Inside the robot's hollow base the wires come forward from the rear panel and then turn up the first axis, where they must be free to twist. Design the piece that anchors them before that turn.

Datum: floor level, on the first axis.
- The bundle is about 20 mm thick. Hold it some 85 mm behind the axis and 47 mm up, where it runs forward and down at about 20°.
- The base is open underneath, 298 mm across. A recess in its underside, 36 mm front to back, 332 mm long and 10 mm deep, with corners of 10 mm radius, crosses that opening on the axis. In the recess's roof are two M5 threads, 156 mm to either side.
- Nothing may project below the floor line.
- The twisting wires pull with up to 20 N.

It is fitted from below, in a dry space. Quantity: 1,500 a year.

A flat strap can bridge the opening, and a tongue bent from the same sheet can reach the wires. One laser-cut blank of 2.28 mm DC01 with one bend does both, and powder coating protects it.

The strap is 328 × 32 mm, so it drops into the recess with 2 mm to spare all round. Sheet and screw heads together take 7.3 of the 10 mm depth.

The tongue is 52 mm wide and rises at 20°, along the wires. Two slots, 36 mm apart and 78 mm from the bend, take a cable tie round the bundle. Each slot is 7 mm long in the wires' direction, so the tie lies flat. Reliefs at both ends of the bend keep the sheet from tearing.

A pull of 20 N bends the 312 mm span most at the reliefs, 130 mm from the screws, where it is 24 mm wide: 10 × 130 / 20.8 = 63 MPa, which mild steel bears easily.

The model, in FreeCAD:

```python
"""Base cable bracket. The origin lies on the first axis at the strap's underside, 7.72 mm above the floor; x points forward."""

import math
import FreeCAD as App
import Part
from FreeCAD import Vector


def both_sides(*points):
    return [(a, side * b) for a, b in points for side in (1, -1)]


CLEAR = {3: 3.4, 4: 4.5, 5: 5.5, 6: 6.6, 8: 9, 10: 11, 12: 13.5, 16: 18}  # ISO 273, except M16, which has 17.5 there
SHEET_T = 2.28
BEND_R = 3
STRAP_SCREWS = both_sides((0, 156))


def plate(points):
    """A sheet on z = 0 with the outline [(x, y) or (x, y, radius), ...]."""
    corners = []
    for i, p in enumerate(points):
        corner = Vector(p[0], p[1], 0)
        if len(p) == 2:
            corners.append((corner, None, corner))
            continue
        before, after = points[i - 1], points[(i + 1) % len(points)]
        u = (Vector(before[0], before[1], 0) - corner).normalize()
        v = (Vector(after[0], after[1], 0) - corner).normalize()
        half = u.getAngle(v) / 2
        reach = p[2] / math.tan(half)
        middle = corner + (u + v).normalize() * (p[2] / math.sin(half) - p[2])
        corners.append((corner + u * reach, middle, corner + v * reach))

    edges = []
    for i, (first, middle, last) in enumerate(corners):
        if middle is not None:
            edges.append(Part.Arc(first, middle, last).toShape())
        edges.append(Part.LineSegment(last, corners[(i + 1) % len(corners)][0]).toShape())
    return Part.Face(Part.Wire(edges)).extrude(Vector(0, 0, SHEET_T))


SLOT_ACROSS = (3.4, 7, 1.5)
STRAP_BEND, STRAP_TIE = 20, 78  # the tongue that the harness is tied to, well before it turns up the first axis

strap = plate([(16, -164, 9), (-16, -164, 9), (-16, -40), (-8, -30), (-8, -26), (-14, -26), (-14, 26), (-8, 26), (-8, 30), (-16, 40), (-16, 164, 9), (16, 164, 9)])
for x, y in STRAP_SCREWS:
    strap = strap.cut(Part.makeCylinder(CLEAR[5] / 2, SHEET_T + 2, Vector(x, y, -1)))

# The tongue is drawn flat, then turned up about the bend's axis
hinge = Vector(-14, 0, SHEET_T + BEND_R)
tip = -14 - (STRAP_TIE + 10)
tongue = plate([(-14, -26), (-14, 26), (tip, 26, 6), (tip, -26, 6)])
width, length, radius = SLOT_ACROSS
for x, y in both_sides((-14 - STRAP_TIE, 18)):
    x0, x1 = x - length / 2, x + length / 2
    y0, y1 = y - width / 2, y + width / 2
    tongue = tongue.cut(plate([(x0, y0, radius), (x1, y0, radius), (x1, y1, radius), (x0, y1, radius)]))
tongue.rotate(hinge, Vector(0, 1, 0), STRAP_BEND)

section = Part.Face(Part.makePolygon([
    Vector(-14, -26, 0),
    Vector(-14, 26, 0),
    Vector(-14, 26, SHEET_T),
    Vector(-14, -26, SHEET_T),
    Vector(-14, -26, 0),
]))
bend = section.revolve(hinge, Vector(0, 1, 0), STRAP_BEND)

bracket = strap.fuse(bend).fuse(tongue).removeSplitter()

result = bracket
Part.show(result)
```
